Screwed or otherwise held under half of an extension table's 25 mm oak top, this rail guides that half and carries 170 N·m of bending just outside the seam. It runs on a centre rail, 660 mm long and centred on the seam when shut, whose side tongue stands 6 mm proud, is 29.25 mm wide at its crest with 76° flanks, and follows a 32 m arc that peaks at the seam, 29 mm below the top. A closed groove in the tongue, 342.3 mm long, 9 wide and 9.5 deep, is centred on that rail and must end the travel after 330 mm of opening, with 6 mm to spare on closing. The other half of the top passes over this rail's free end on the same arc; the oak moves 1.1 % along the rail, 780 mm is free each side of the seam, and 600 are made a year.

To keep 330 mm engaged at full opening, the rail must reach the centre rail's far end when shut: 330 mm past the seam. Another 510 mm lies under its own half.

It is waxed maple, 60 mm deep. The 22 mm thickness holds a 6 mm dovetail groove and a 12 mm counterbore with 2 mm walls. The section there is 6,100 mm³, so 170 N·m gives 28 MPa, under a third of maple's strength.

Four 4.8 × 38 mm screws seat on 24 mm of wood and bite 14 mm. The one at 194 mm is fixed. The furthest, at 474, needs 3.1 mm each way and has 3.5, with an undercut for its head.

The other half's edge sinks 330² / 64,000 = 1.7 mm along the arc, so the free end tapers by 3 mm.

A blunt 6.3 × 25 mm screw, 162 mm past the seam, enters the closed groove and is the stop.

The part in FreeCAD (millimetres):

```python
"""Side rail LH, drawn upside down: x from the seam, its own half toward -x; y from the grooved face; z from the underside of the top toward the feet."""

import FreeCAD as App
import Part
from FreeCAD import Vector
from math import ceil, degrees, radians, sqrt, tan

STOP_SCREW = (6.3, 25, 5)
MOVEMENT = 0.011  # the oak swells or shrinks by this share with 3 points of moisture
SHANK_HOLE, SLOT_L, HEAD_ROOM = 5, 13, 5  # the last is the height of the undercut at the foot of a round counterbore


def sliding(*places):
    """Each screw's place and its give: how far it can slide each way, rounded up to half a millimetre. The second is fixed."""
    return [(x, ceil(2 * MOVEMENT * abs(x - places[1])) / 2) for x in places]


EASE = 2
RAIL_H = 60
RAIL_T = 22
RAIL_L = 840
CENTRE_L = 660
RAIL_SCREWS = sliding(54, 194, 334, 474)
RAIL_SCREW_IN, RAIL_BORE = 8, 12
RAIL_SEAT = 24
DOVETAIL_W, DOVETAIL_DEPTH, DOVETAIL_ANGLE = 30, 6, 76  # wide enough for strong lips beside the stop groove
DOVETAIL_Z = 29  # its middle at the seam, where the crown is highest
CROWN_R = 32000  # grooves and tongues follow one arc, which lifts the leaf by 6 against the 5 that the open table sags
RELIEF = 3  # the centre rail and the side rails' tapered free ends stay clear of the tilting top
STROKE, RESERVE = 330, 6  # of each joint: opening, and closing travel left with the top shut
STOP_HEAD = 8
STOP_X = (STROKE - RESERVE) / 2


def handed(screws, hand):
    return [(hand * x, give) for x, give in screws]


def crown_drop(x):
    """How far the crown has fallen at x from its highest point."""
    return CROWN_R - sqrt(CROWN_R ** 2 - x ** 2)


def strip(x0, x1, thick, high):
    """Planed strip with eased edges, standing on z = 0, with one face at y = 0."""
    box = Part.makeBox(x1 - x0, thick, high, Vector(x0, 0, 0))
    long_edges = [e for e in box.Edges if abs(e.tangentAt(e.FirstParameter).x) > 0.9]
    return box.makeFillet(EASE, long_edges)


def dovetail(y0, y1, width):
    """A dovetail along the crown, longer than any rail: from its neck at y0 to its full width at y1."""
    neck, angle = width - 2 * abs(y1 - y0) / tan(radians(DOVETAIL_ANGLE)), degrees(RAIL_L / CROWN_R)
    centre, axis = Vector(0, 0, DOVETAIL_Z + CROWN_R), Vector(0, -1, 0)
    points = [Vector(0, y, DOVETAIL_Z + w / 2) for y, w in ((y0, -neck), (y1, -width), (y1, width), (y0, neck))]
    profile = Part.Face(Part.makePolygon(points + points[:1]))
    return profile.revolve(centre, axis, 2 * angle).rotated(centre, axis, -angle)


def slot(x, y, z, length, width, high):
    """An upright slot along x with round ends, centred on x and y, standing on z."""
    r = width / 2
    s = length / 2 - r
    a, b = Vector(x - s, y - r, z), Vector(x + s, y - r, z)
    c, d = Vector(x + s, y + r, z), Vector(x - s, y + r, z)
    outline = Part.Wire([
        Part.LineSegment(a, b).toShape(),
        Part.Arc(b, Vector(x + s + r, y, z), c).toShape(),
        Part.LineSegment(c, d).toShape(),
        Part.Arc(d, Vector(x - s - r, y, z), a).toShape(),
    ])
    return Part.Face(outline).extrude(Vector(0, 0, high))


def counterbored(piece, screws, y, bore, seat):
    """A strip with round counterbores, undercut at their feet so that the heads can slide."""
    for x, give in screws:
        if give:
            shank = slot(x, y, 0, max(SLOT_L, SHANK_HOLE + 2 * give), SHANK_HOLE, seat)
            room = slot(x, y, seat, bore + 2 * give, bore, HEAD_ROOM)
            piece = piece.cut(room)
        else:
            shank = Part.makeCylinder(SHANK_HOLE / 2, seat, Vector(x, y, 0))
        piece = piece.cut(shank)
        piece = piece.cut(Part.makeCylinder(bore / 2, RAIL_H, Vector(x, y, seat)))
    return piece.removeSplitter()


hand = -1

free_end = -hand * CENTRE_L / 2
relief = Part.Face(Part.makePolygon([
    Vector(0, -RAIL_T, 0),
    Vector(free_end, -RAIL_T, 0),
    Vector(free_end, -RAIL_T, RELIEF),
    Vector(0, -RAIL_T, 0),
])).extrude(Vector(0, 3 * RAIL_T, 0))
part = strip(*sorted((free_end, free_end + hand * RAIL_L)), RAIL_T, RAIL_H)
part = part.cut(dovetail(0, DOVETAIL_DEPTH, DOVETAIL_W))
part = part.cut(relief)

# the stop screw enters the outer face
stop = Vector(-hand * STOP_X, RAIL_T, DOVETAIL_Z + crown_drop(STOP_X))
inward = Vector(0, -1, 0)
part = part.cut(Part.makeCylinder(STOP_SCREW[2] / 2, RAIL_T, stop, inward))
part = part.cut(Part.makeCone(STOP_HEAD / 2, 0, STOP_HEAD / 2, stop, inward))

result = counterbored(part, handed(RAIL_SCREWS, hand), RAIL_T - RAIL_SCREW_IN, RAIL_BORE, RAIL_SEAT)
Part.show(result)
```
